- Keeps loose leads out of two bevel gear pairs inside a crawler's dry, sealed body, and leads three cables past them.
- Datum: middle of the crosswise gear axis; x across, y astern, z up (mm).
- Bevel wheels: 41 across, on that axis, between 22 and 31 either side of the middle. Their pinions lie at x ±16.5, ahead of the axis.
- It can rest on the motor bracket, whose top is at z 15: a web 8.4 wide, ending at y 22, and a full-width block ahead of y −28. The bracket's own M4 screws, heads 7 across, stand at (0, ±16) and must stay reachable.
- Room: side walls at x ±32, with M3 screw tips standing 0.5 out of them at y ±25.5, z 0; deck at z 35; floor at z −13 from y 27 astern, and at −18 or lower ahead of that, but for two corners of radius 10 at the walls, where the −13 reaches ahead to y 17; a circuit board from y 31.
- Cables: two of 3.4 and one of 2.5, running fore and aft.
- Grease, no load to speak of; 60 a year.

Hoods, floor, skirt and cable clips in one thin piece would need a mould or several bent parts. At 60 a year it is printed in PA12 powder, with 1.5 mm walls.

The floor lies on the bracket at z 15 and covers the pinions. The wheels stand higher than that, so each gets an arched hood, 44 across inside, which leaves 1.5 round the teeth. The hoods are open toward the body's walls, 0.5 away. A skirt astern drops to z −12 and shuts the gears off from the board's side, but for a slot 2.7 wide between its lower edge and the floor's step at y 27. The 3.4 cables can't enter it; the 2.5 one could, but its clip holds it 31 higher. The skirt is 61 wide, which leaves 1 at each screw tip in the side walls. At the floor's width of 63 its ends would just touch the tips, with nothing left for the print's scatter. The gaps of 1.5 between its ends and the walls are too narrow for any of the cables.

Two ribs, 3 thick, carry keyholes 0.2 wider than each cable. Their mouths are three quarters of the cable's diameter, so a lead is pressed in and stays.

Two M3 screws on the middle line hold the guard. Two 8 mm holes let the bracket's screw heads through.

The part in CadQuery (millimetres):

```python
"""Gear guard. Shuts the bevel gears off from the leads: a floor over the pinions, a hood over each wheel and a skirt astern."""

import math

import cadquery as cq

CLEAR = {1.6: 1.8, 2: 2.4, 2.5: 2.9, 3: 3.4, 4: 4.5, 5: 5.5, 6: 6.6}
CAP_HEAD = {1.6: (3, 1.5), 2: (3.8, 1.5), 2.5: (4.5, 2), 3: (5.5, 2.5), 4: (7, 3), 5: (8.5, 4), 6: (10, 5)}  # head, key
WAIST_HALF = 32
BOARD_LEDGE = -13
BRACKET_TOP = 15
BRACKET_SCREWS = [(0, -16), (0, 16)]
GUARD_T, GUARD_HALF, GUARD_Y, GUARD_SCREWS, HOOD_X, HOOD_R = 1.5, WAIST_HALF - 0.5, (-43, 24.5), [(0, -38), (0, 6)], 19, 22  # over the bevel gears
LEAD_CLIPS, CLIP_RIBS, CLIP_Z = {"left motor": (7, 3.4), "right motor": (-7, 3.4), "push rod": (14, 2.5)}, (-7, 23), 19.5  # x and diameter of the leads on the guard


def front_plane(y):
    """Looks at the front: sketch x is x, sketch y is z, and it extrudes ahead."""
    return cq.Workplane("XZ", origin=(0, y, 0))


front, rear = GUARD_Y
guard = cq.Workplane("XY", origin=(0, front, BRACKET_TOP)).box(
    2 * GUARD_HALF, rear - front, GUARD_T, centered=(True, False, False)
)

hood_r = HOOD_R + GUARD_T
hood_half = math.sqrt(hood_r**2 - BRACKET_TOP**2)
hood = (
    cq.Workplane("YZ", origin=(HOOD_X, 0, 0))
    .moveTo(-hood_half, BRACKET_TOP)
    .threePointArc((0, hood_r), (hood_half, BRACKET_TOP))
    .close()
    .extrude(GUARD_HALF - HOOD_X)
)
wheel = (
    cq.Workplane("YZ", origin=(HOOD_X + GUARD_T, 0, 0))
    .circle(HOOD_R)
    .extrude(GUARD_HALF - HOOD_X - GUARD_T)
)
guard = guard.union(hood).union(hood.mirror("YZ")).cut(wheel).cut(wheel.mirror("YZ"))

skirt_height = BRACKET_TOP - BOARD_LEDGE - 1
skirt = cq.Workplane("XY", origin=(0, rear - GUARD_T, BRACKET_TOP - skirt_height)).box(
    2 * (GUARD_HALF - 1), GUARD_T, skirt_height, centered=(True, False, False)
)  # clears the screw tips in the side walls by 1
guard = guard.union(skirt)

for y in CLIP_RIBS:  # the leads are pressed into keyholes
    rib = (
        front_plane(y)
        .moveTo(0, BRACKET_TOP + GUARD_T + 3)
        .rect(2 * HOOD_X, 6)
        .extrude(GUARD_T, both=True)
    )
    for x, d in LEAD_CLIPS.values():
        rib = rib.cut(front_plane(y).moveTo(x, CLIP_Z).circle(d / 2 + 0.1).extrude(GUARD_T, both=True))
        rib = rib.cut(front_plane(y).moveTo(x, CLIP_Z + 3).rect(0.75 * d, 6).extrude(GUARD_T, both=True))
    guard = guard.union(rib)

guard = (
    guard.copyWorkplane(cq.Workplane("XY", origin=(0, 0, BRACKET_TOP + GUARD_T)))
    .pushPoints(GUARD_SCREWS)
    .hole(CLEAR[3], GUARD_T)
    .pushPoints(BRACKET_SCREWS)
    .hole(CAP_HEAD[4][0] + 1, GUARD_T)
)

result = guard
```
